In the little finger of a prosthetic hand, a pair of these makes the middle joint follow the knuckle. Each joins two pins, 35.69 mm apart, whose ends are 2.0 mm across and fixed in the link.

Two round obstacles lie beside the line between the pins, on opposite sides of it. With the finger shut, a 6 mm bush collar is centred 4.5 mm from the line, 7.6 mm along from the first pin. With the finger straight, a 5.35 mm boss is centred 3.8 mm from the line, 6.8 mm short of the second pin. Sideways there is 1.9 mm between the knuckle post and the finger's cheek, and the pins' heads need some of it.

A full grip pulls each link with up to 125 N. Sweat may reach it. 1,200 a year.

The load is a plain pull in a narrow gap, which suits a flat strip. It is laser cut from 1.2 mm stainless spring steel 301, which leaves 0.7 mm of the gap for the pins' heads and for play. The eyes are reamed afterwards to 2.0 mm, since their distance sets the finger's motion.

A straight strip 3.2 mm wide would touch both obstacles: its edge would pass 2.9 mm from the collar's centre, where 3.0 is needed, and 2.2 mm from the boss's, where 2.7 is needed. So the waist steps aside by 0.5 mm at the collar and by 1 mm the other way at the boss.

The larger step costs some bending. At 125 N the pull gives 33 MPa and the bending 61, about 94 MPa in all, far below what this steel bears. The eyes, 4.6 mm across, see 40 MPa.

The model, in OpenSCAD:

```openscad
// Short cross link.

$fn = 96;

FLEXION = 35;
MIDDLE_JOINT = 50;
PIN_SEAT = 2;
SHORT = [35, 13];
POST_PIN = [-6, 6.5];
OUTER_PIN = [6, 5];
LINK_T = 1.2;
EYE_R = 2.3;
WAIST_R = 1.6;

// The point [y, z] turned so that +Z leans toward +Y.
function turned(p, angle) =
    [p[0] * cos(angle) + p[1] * sin(angle), p[1] * cos(angle) - p[0] * sin(angle)];

function cross_link_length(first) =
    let (pin = turned(OUTER_PIN, MIDDLE_JOINT))
    round(100 * norm(turned(pin + [0, first], FLEXION) - POST_PIN)) / 100;

// Two eyes, and a waist through the given points.
module link_outline(length, hole, waist_r, waist) {
    spots = [[[0, 0], EYE_R], for (p = waist) [p, waist_r], [[0, length], EYE_R]];
    difference() {
        for (i = [0 : len(spots) - 2])
            hull()
                for (spot = [spots[i], spots[i + 1]])
                    translate(spot[0]) circle(r = spot[1]);
        for (y = [0, length])
            translate([0, y]) circle(d = hole);
    }
}

module cross_link_outline(first) {
    length = cross_link_length(first);
    link_outline(length, PIN_SEAT, WAIST_R, [[-0.5, 8], [1, length - 6]]);  // bent round the knuckle and the middle joint
}

linear_extrude(LINK_T) cross_link_outline(SHORT[0]);
```
